This part takes the drive from one traction motor of a combat robot to the first reduction gear. Axial positions are from the motor's mounting face.

- Shaft: 12 mm diameter, ending at 40 mm, with a 4 × 4 × 16 mm key centred at 28 mm.
- Mating gear: 68 teeth, module 2, 20° pressure angle, face from 26 to 36 mm, shaft centres 87 mm apart.
- The motor's mounting plate reaches out to 4.8 mm.
- Torque: 2.2 N m rated and 6.8 N m peak, reversing, with shocks when the wheels are stopped dead.
- It must not creep along the shaft, and must come off in the pits.
- Lubrication is grease only, in a dusty hull.

Make two a year.

An 87 mm centre distance at module 2 means 87 teeth in all, so this gear has 19. That is above the 17 at which a 20° tooth starts to be undercut.

Peak torque puts 6.8 / 0.019 = 358 N on the teeth, which is little for module 2. Shock and poor lubrication settle the material instead: 16MnCr5, case-hardened for a hard skin over a tough core. The blank is turned, broached and hobbed, and the bore is ground after hardening.

The teeth are 15 mm wide, from 23 to 38 mm, so they overlap the gear's face by 3 and 2 mm and shaft position isn't critical.

Behind them is a plain hub, 28 mm across and 15 mm long. It is smaller than the 33 mm root circle, so the hob runs out freely. The hub takes an M6 grub screw a quarter turn from the keyway, which stops creep without cutting into a tooth.

The model, in CadQuery:

```python
"""Pinion. z = 0 is the hub's end, 8 mm out from the motor's mounting face; z runs away from the motor."""

from math import acos, cos, degrees, pi, radians, sin, tan
import cadquery as cq

MODULE = 2
PINION_TEETH = 19
BACKLASH = 0.1
PRESSURE_ANGLE = 20
MOTOR_SHAFT_D = 12
KEY = 4
KEYWAY_TO = 7.8
DRIVEN_L = 30
PINION_HUB, PINION_W, GRUB_AT = 28, 15, 7


def polar(radius, angle):
    return radius * cos(radians(angle)), radius * sin(radians(angle))


def gear_gap(teeth):
    """The gap between two involute spur teeth, on +X."""
    radius = MODULE * teeth / 2
    base, root, beyond = radius * cos(radians(PRESSURE_ANGLE)), radius - 1.25 * MODULE, radius + 1.2 * MODULE

    def involute(r):
        return tan(acos(min(base / r, 1))) - acos(min(base / r, 1))

    def half(r):
        return degrees((pi * MODULE + 2 * BACKLASH) / 4 / radius - involute(radius) + involute(r))

    flank = [polar(r, half(r)) for r in (base, (base + radius) / 2, radius, (radius + beyond) / 2, beyond)]
    other = [(x, -y) for x, y in flank]
    return (
        cq.Workplane("XY")
        .moveTo(*polar(root, half(root)))
        .lineTo(*flank[0])
        .threePointArc(flank[1], flank[2])
        .threePointArc(flank[3], flank[4])
        .lineTo(*other[4])
        .threePointArc(other[3], other[2])
        .threePointArc(other[1], other[0])
        .lineTo(*polar(root, -half(root)))
        .threePointArc((root, 0), polar(root, half(root)))
        .close()
        .extrude(DRIVEN_L)
    )


PINION_R = MODULE * (PINION_TEETH / 2 + 1)

pinion = (
    cq.Workplane("XY")
    .circle(PINION_HUB / 2)
    .extrude(DRIVEN_L - PINION_W)
    .faces(">Z")
    .workplane()
    .circle(PINION_R)
    .extrude(PINION_W)
    .faces(">Z")
    .workplane()
    .hole(MOTOR_SHAFT_D)
    .faces("<Z")
    .edges()
    .chamfer(0.5)
    .faces(">Z")
    .edges(cq.selectors.RadiusNthSelector(0))
    .chamfer(0.5)
)

gap = gear_gap(PINION_TEETH)
for k in range(PINION_TEETH):
    pinion = pinion.cut(gap.rotate((0, 0, 0), (0, 0, 1), (k + 0.5) * 360 / PINION_TEETH))

# The keyway on +X and the M6 grub screw on +Y
keyway = cq.Workplane("XY").box(KEYWAY_TO, KEY, DRIVEN_L, centered=(False, True, False))
grub = cq.Workplane("XZ", origin=(0, 0, GRUB_AT)).circle(6 / 2).extrude(-PINION_HUB)

result = pinion.cut(keyway).cut(grub)
```
